Two swivel castors carry the rear of a 34 kg indoor robot, and this part holds both to the base plate. Measured from the middle of four M5 threads (30 mm across, 44 mm fore and aft) in the plate's top, 20 mm above the floor, the castors' swivel axes lie 110 mm to the left and right. Their heads, 44 mm in diameter, must bear at 100 mm above the floor, and each has an M10 stem 25 mm long. The wheels swing through a full circle of 68 mm radius, in cut-outs of the plate. A castor normally bears 61 N; if the robot is pushed back onto one corner, it takes all 333 N, and its wheel meets the floor 30 mm off the swivel axis, on any side. 150 a year.

The castor heads sit 80 mm above the plate, so the part has to climb between the wheels and then reach out over them. One strip does it: 4.76 mm steel, 66 mm wide, laser cut, folded four times and zinc plated.

The two webs stand 70 mm apart between centres. Their faces are 72.6 mm from the swivel axes, which clears the wheels by over 4 mm. The wings run out level at 100 mm, with a 10.5 mm hole for each stem and ends rounded to the castor head's radius. In the worst case, with the wheel swung outward, the strip bends most at the near screws, with 333 × 125 = 42 N m. Between their holes 55 mm of width remain, a section modulus of 208 mm³, so that is 200 MPa, not far under the steel's 235. The same load pulls on the near pair of screws with about 600 N each, which M5 carries easily.

The model, in OpenSCAD:

```openscad
// Castor bridge. Screwed down in its middle, with a castor under each wing.
// The origin lies on the floor, 20 mm below the middle of the four threads; z points up.

$fn = 96;
eps = 0.01;

function grid(dx, dy, x = 0, y = 0) = [for (j = [-1, 1], i = [-1, 1]) [x + i * dx / 2, y + j * dy / 2]];

// clearance holes, ISO 273
CLEAR_5 = 5.5;
CLEAR_10 = 10.5;
PLATE_T = 4.76;
CASTOR_H = 100;  // height from the floor to the head's top
CASTOR_HEAD = 44;  // swivel head diameter
FLOOR = 20;  // height of the base plate's top, on which the bridge stands
CASTOR_X = 110;
BRIDGE_W = 66;
BRIDGE_WEB = 35;
BRIDGE_HOLES = grid(30, 44);

HALF = PLATE_T / 2;
BEND_R = 1.5 * PLATE_T;  // of the middle line; every bend has an inner radius of one thickness
BRIDGE_END = CASTOR_X + CASTOR_HEAD / 2;

// The points on the right, then their mirror images.
function both_sides(points) = [for (way = [1, -1], p = points) [way * p.x, p.y]];

function reversed(points) = [for (i = [len(points) - 1 : -1 : 0]) points[i]];

function arc(x, z, r, from, to, steps = $fn / 4) =
    [for (i = [0 : steps]) let (a = from + (to - from) * i / steps) [x + r * cos(a), z + r * sin(a)]];

// The right half of the bridge's path (x, z), shifted down and outwards by d from the middle line.
function wing(d) = concat(
    arc(BRIDGE_WEB - BEND_R, FLOOR + HALF + BEND_R, BEND_R + d, -90, 0),
    arc(BRIDGE_WEB + BEND_R, CASTOR_H + HALF - BEND_R, BEND_R - d, 180, 90),
    [[BRIDGE_END + eps, CASTOR_H + HALF - d]]
);

function bridge_path(d) = concat([for (p = reversed(wing(d))) [-p.x, p.y]], wing(d));

// A strip along Y, folded along the bridge's path.
module folded(wide) {
    rotate([90, 0, 0])
        linear_extrude(wide, center = true)
            polygon(concat(bridge_path(HALF), reversed(bridge_path(-HALF))));
}

// The bridge seen from above, with its ends rounded around the castors' heads.
module outline() {
    r = CASTOR_HEAD / 2;
    offset(r = r)
        square([2 * (BRIDGE_END - r), BRIDGE_W - 2 * r], center = true);
}

// Upright holes of diameter d at height z.
module holes(d, z, places) {
    for (p = places)
        translate([p.x, p.y, z])
            cylinder(d = d, h = 3 * PLATE_T, center = true);
}

difference() {
    intersection() {
        folded(BRIDGE_W + 2 * eps);
        linear_extrude(CASTOR_H + 2 * PLATE_T) outline();
    }
    holes(CLEAR_5, FLOOR, BRIDGE_HOLES);
    holes(CLEAR_10, CASTOR_H, both_sides([[CASTOR_X, 0]]));
}
```
